The stator core carries the two-pole, three-phase winding of a 2.2 kW air-cooled spindle motor, fed with 127 V a phase at 300 Hz. It sits in a 101 mm long bore, 70 JS7, in an aluminium housing, with its rear end against a shoulder, and must pass 1.3 N·m into that housing even when both run 100 K above room temperature. A rotor 35.4 mm across and 100 mm long turns inside it with an air gap of 0.3 mm, and the winding has 54 turns a phase in 18 coil sides, each of 18 turns of three 0.71 mm wires in a 0.25 mm paper lining; 3,000 cores are needed a year.

At 300 Hz, six times mains frequency, eddy currents would overheat thick steel. The core is therefore a stack of 0.35 mm electrical steel, about 286 sheets. That makes 860,000 sheets a year, which pays for a stamping die. The sheets interlock, and the outside and bore are ground after stacking.

Each of the 18 slots takes one coil side: 21 mm² of copper in 53 mm². The teeth between them are parallel, 2.2 mm wide, and the yoke behind is 6.35 mm. Each phase is spread over three slots a pole, which gives a winding factor of 0.96. The flux is 127 / (4.44 × 300 × 54 × 0.96) = 1.84 mWb. Half of it passes each side of the yoke, 0.92 mWb / 635 mm² = 1.45 T, and the teeth reach about the same.

The bore is 36 mm for the air gap. The outside is 70.1 mm, +0.019/0, so it is 0.085 to 0.134 mm tight when cold. Warming by 100 K costs 0.077 mm, and it still grips.

The model, in CadQuery:

```python
"""Stator core."""

from math import cos, radians, sin
import cadquery as cq

STATOR_BORE = 70
CORE_L = 100
STATOR_D = STATOR_BORE + 0.1
STATOR_ID = 36
SLOTS, SLOT_TOP, SLOT_CENTRE, SLOT_R, SLOT_MOUTH = 18, 19, 25.4, 3.3, 2


def slot(inset, top):
    """A stator slot on +X, between parallel teeth, with a round bottom."""
    r, a = SLOT_R - inset, radians(180 / SLOTS)
    narrow, x, y = (r - (SLOT_CENTRE - top) * sin(a)) / cos(a), SLOT_CENTRE - r * sin(a), r * cos(a)
    return (
        cq.Workplane("XY")
        .polyline([(x, y), (top, narrow), (top, -narrow), (x, -y)])
        .threePointArc((SLOT_CENTRE + r, 0), (x, y))
        .close()
        .extrude(CORE_L)
    )


stock = 0.0

mouth = cq.Workplane("XY").center(STATOR_ID / 2, 0).rect(4, SLOT_MOUTH).extrude(CORE_L)
opening = slot(0, SLOT_TOP).union(mouth).val()
openings = (
    cq.Workplane("XY")
    .polarArray(0, 0, 360, SLOTS)
    .eachpoint(lambda loc: opening.moved(loc))
)

core = (
    cq.Workplane("XY")
    .circle(STATOR_D / 2 + stock)
    .circle(STATOR_ID / 2 - stock)
    .extrude(CORE_L)
    .cut(openings)
)

result = core
```
